- Drives the swing axis of a welding robot: it takes a servo motor's torque to a large gear.
- Heights are measured down from the motor's mounting face.
- Motor shaft: 22 mm, ending at 55 mm, with an 8 mm key standing 3 mm proud and an M6 thread in its end. A shoulder of 28 mm ends at 6 mm.
- Mating gear: module 2, 98 teeth, 20°, hardened, its teeth from 33 to 51 mm. Centre distance 128 mm; backlash of the pair 0.16 mm.
- Room: 70 mm across from 5 to 58 mm, then 32 mm across for 9 mm more.
- Torque 12.5 N m at the peak, reversing all day, at up to 3,900 rpm, in grease.
- It may not creep along the shaft.
- 400 a year.

The centre distance fixes the teeth: 128 mm at module 2 leaves 30 beside the gear's 98. The tooth force is small, 12.5 / 0.030 = 420 N, but it reverses at every move, so wear decides. I use 16MnCr5, turned and hobbed, with case-hardened teeth. Then the bore is ground, and the flanks from the bore, so that the teeth run true to the shaft and keep the backlash even.

The teeth are 25 mm wide and overlap the gear's 18 mm at both ends, by 2 mm above and 5 mm below, so the gear bears over its full width even if a height is slightly off. A step can wear only into the pinion's teeth, and does no harm there while the pinion stays clamped at one height. Above them a plain 40 mm hub reaches up to the shaft's shoulder. The keyway runs right through, which lets it be broached, and leaves 5.7 mm of hub over it.

The whole pinion is 50 mm long, 1 mm more than its seat on the shaft. An end washer under the M6 bolt therefore presses on the pinion and not on the shaft, and clamps it against the shoulder.

The model, in CadQuery:

```python
"""Swing pinion. z = 0 is its lower end, 56 mm below the motor's mounting face, and z points up to the motor."""

import math
import cadquery as cq

LEAD = 0.5  # lead-in chamfer
SWING_MOTOR_SHAFT, SWING_MOTOR_KEY = 22, 8
SWING_MODULE = 2
PINION_TEETH = 30
SWING_BACKLASH = 0.16


def polar(r, angle):
    return r * math.cos(math.radians(angle)), r * math.sin(math.radians(angle))


def tooth_outline(plane, module, teeth, backlash):
    """Involute teeth of 20 degrees, the first one on +x."""
    pitch = module * teeth / 2
    base, root, tip = pitch * math.cos(math.radians(20)), pitch - 1.25 * module, pitch + module

    def involute(r):
        a = math.acos(min(base / r, 1))
        return math.tan(a) - a

    def half(r):
        return math.degrees((math.pi * module / 2 - backlash) / (2 * pitch) + involute(pitch) - involute(r))

    outline = plane.moveTo(*polar(root, -half(root)))
    for k in range(teeth):
        at = 360 * k / teeth
        outline = (
            outline.lineTo(*polar(base, at - half(base)))
            .threePointArc(polar(pitch, at - half(pitch)), polar(tip, at - half(tip)))
            .lineTo(*polar(tip, at + half(tip)))
            .threePointArc(polar(pitch, at + half(pitch)), polar(base, at + half(base)))
            .lineTo(*polar(root, at + half(root)))
        )
        if k < teeth - 1:
            outline = outline.lineTo(*polar(root, at + 360 / teeth - half(root)))
    return outline.close()


PINION_W, PINION_L, PINION_HUB, KEY_H = 25, 50, 40, 3  # 1 longer than its seat on the shaft
KEYWAY_TOP = SWING_MOTOR_SHAFT / 2 + KEY_H + 0.3  # DIN 6885

blank = (
    cq.Workplane("XY")
    .circle(SWING_MODULE * (PINION_TEETH + 2) / 2)
    .extrude(PINION_W)
    .edges("%CIRCLE")
    .chamfer(LEAD)
    .faces(">Z")
    .workplane()
    .circle(PINION_HUB / 2)
    .extrude(PINION_L - PINION_W)
    .faces(">Z")
    .edges()
    .chamfer(LEAD)
    .faces(">Z")
    .workplane()
    .hole(SWING_MOTOR_SHAFT)
    .edges(cq.selectors.RadiusNthSelector(0))
    .chamfer(LEAD)
)

gaps = tooth_outline(
    cq.Workplane("XY").circle(SWING_MODULE * PINION_TEETH), SWING_MODULE, PINION_TEETH, SWING_BACKLASH / 2
).extrude(PINION_W)

keyway = cq.Workplane("XY").box(KEYWAY_TOP, SWING_MOTOR_KEY, PINION_L, centered=(False, True, False))

result = blank.cut(gaps).cut(keyway)
```
